In a robot's knee, flat drive links turn on short pins. Something has to keep each link from walking off the end of its pin.

- The pin is 10 mm across, with an M3 thread in its end face. That face stands 0.3 mm beyond the link.
- The link's eye is 17 mm across and holds a plain bush, 10 mm inside and 12 outside. Neither link nor bush may come off, and both must stay free to turn.
- A printed cover passes 3 mm beyond the pin's end at the pin's axis, but it curves in: 7 mm from the axis it comes as near as 2.4 mm, with the knee straight. Nothing may touch it.
- The link pulls in its own plane, so the side load is only incidental.
- It must come off with hand tools to change a link.
- 800 a year, indoors.

The retainer seats on the pin's end face, not on the link, so tightening its screw can't clamp the joint: the 0.3 mm stays open. At 14 mm across it covers the 12 mm bush and 1 mm of the eye all round, so it holds both.

Only 3 mm is free under the cover at the screw, and less at the washer's rim. A cap screw's head alone would fill that. I make the washer 2 mm thick and countersink it for an M3 screw, whose head then lies flush. The cone runs from 6.72 mm at the face down to the 3.4 mm clearance hole and leaves a 0.34 mm land at the bottom.

So thin a seat under a countersunk head wants a hard material, and I use tempered 42CrMo4, blackened. The washer is round throughout, so it is turned from bar, with a small chamfer on the outer edge of its seating face and a large bevel on that of its countersunk face.

The bevel is there for the cover. With a plain rim, 2.4 mm free less 2 mm of washer leaves 0.4 mm. A printed cover may stray by 0.3 mm and the washer's thickness by 0.1 mm, which uses that up, so the rim could rub. I bevel it by 1.5 mm. The rim is then 0.5 mm high, with 1.9 mm free, and the full thickness ends 5.5 mm from the axis, where the cover is still at least 2.5 mm away. That leaves 0.5 mm, and 0.1 mm with both strays at their worst.

The model, in build123d:

```python
"""Knee washer."""

from build123d import *

def turned(profile, edge=0):
    """A body of revolution about z through corners (diameter, z); edge chamfers its square outside corners as lead-ins."""
    given, corners = [Vector(d / 2, 0, z) for d, z in profile], []
    threes = list(zip(given[-1:] + given, given, given[1:] + given))
    sense = sum(a.cross(b).Y for a, b, _ in threes)
    for a, b, c in threes:
        square = abs((a - b).dot(c - b)) < 1e-6 and (b - a).cross(c - b).Y * sense > 0 and b.X > 0
        roomy = min((a - b).length, (c - b).length) > 3 * edge > 0
        corners += [b + (q - b).normalized() * edge for q in (a, c)] if square and roomy else [b]
    return Solid.revolve(Face(Wire.make_polygon(corners)), 360, Axis.Z)


LEAD_IN = 0.3
BEVEL = 1.5  # keeps the rim off the cover, which curves in

with BuildPart() as washer:
    add(turned([(3.4, 0), (14 - 2 * LEAD_IN, 0), (14, LEAD_IN), (14, 2 - BEVEL), (14 - 2 * BEVEL, 2), (6.72, 2), (3.4, 0.34)]))

result = washer.part
```
